Snap action reaches the inside of a switch box through a short spindle. It joins a crank outside to a rocker inside, and also bears the end of the bail, a rod that the rocker strikes after some lost motion. Datum: the rocker's face towards the bearing; positions run outwards along the axis.

- Bearing: a greased bronze bush, 16 mm bore, 10.1 mm long
- Rocker: 4 mm thick, from -4 to 0
- Crank: 3 mm thick, from 10.5 to 13.5
- Both have 12.1 mm square holes with parallel sides, and must stay on for good without play along the axis
- Bail: an 8 mm rod on the same axis, coming from the rocker's side, straight for its last 7 mm and ending at 3.0; it turns freely by up to 68 degrees against the spindle
- Torque between crank and rocker: up to 10.3 Nm, from 7.2 Nm by hand and 3.1 Nm by the spring
- Swing 110 degrees, stopped hard at both ends
- 2,000 a year

Three parts meet on this axis within 20 mm, so the spindle is both shaft and bearing. It is turned from mild steel, its ends are milled square, and it is zinc plated.

The journal is 15.88 mm in diameter, which leaves 0.12 mm in the bush. At 10.5 mm long it gives the 10.1 mm bush 0.4 mm of end play.

Each end is a 12 mm square with corners rounded to 1.5 mm. That measures 15.7 mm across the corners, so it fits within the round bar, and the flats leave shoulders for rocker and crank to seat on. The squares carry the torque without pins or keys. The ends are spun over into 16 mm heads, which hold both plates for good.

A socket 8.3 mm wide enters from the rocker's end and stops 3.5 mm past the datum, 0.5 mm beyond the bail's tip. It carries the rod's straight 7 mm. The square round it is the weakest section: 10.3 Nm / (0.208 x 12³ mm³) = 29 MPa if solid, and about 34 MPa with the bore.

The model, in build123d:

```python
"""Spindle. Its socket carries the bail's end; rocker and crank sit on its squares, and both ends are spun over."""

from build123d import *

BOX_W = 235
SHEET = 1.5
WALL = BOX_W / 2 - SHEET
PLATE_T = 3
SPINDLE_D = 16
SQUARE = 12
SOCKET_D = 8.3
ROCKER_X = 108.5
CRANK_X = 123
ROCKER_T = 4
SPINDLE_L = CRANK_X - ROCKER_X - ROCKER_T
SOCKET_Z = WALL - ROCKER_X - ROCKER_T  # the socket's floor, from the rocker's shoulder
UP, DOWN = (Align.CENTER, Align.CENTER, Align.MIN), (Align.CENTER, Align.CENTER, Align.MAX)
CUT = Mode.SUBTRACT


def square(play=0.0):
    """The section of the spindle's ends."""
    with BuildSketch() as section:
        RectangleRounded(SQUARE + 2 * play, SQUARE + 2 * play, 1.5)
    return section.sketch


blank = False

with BuildPart() as spindle:
    Cylinder(SPINDLE_D / 2 - 0.06, SPINDLE_L, align=UP)
    for end, way in ((-ROCKER_T, -1), (SPINDLE_L + PLATE_T, 1)):
        extrude(square(), end + 1.5 * way * blank)
        if not blank:
            with Locations((0, 0, end + way / 2)):
                Cylinder(SPINDLE_D / 2, 1)
    with Locations((0, 0, SOCKET_Z)):
        Cylinder(SOCKET_D / 2, SPINDLE_L, align=DOWN, mode=CUT)

result = spindle.part
```
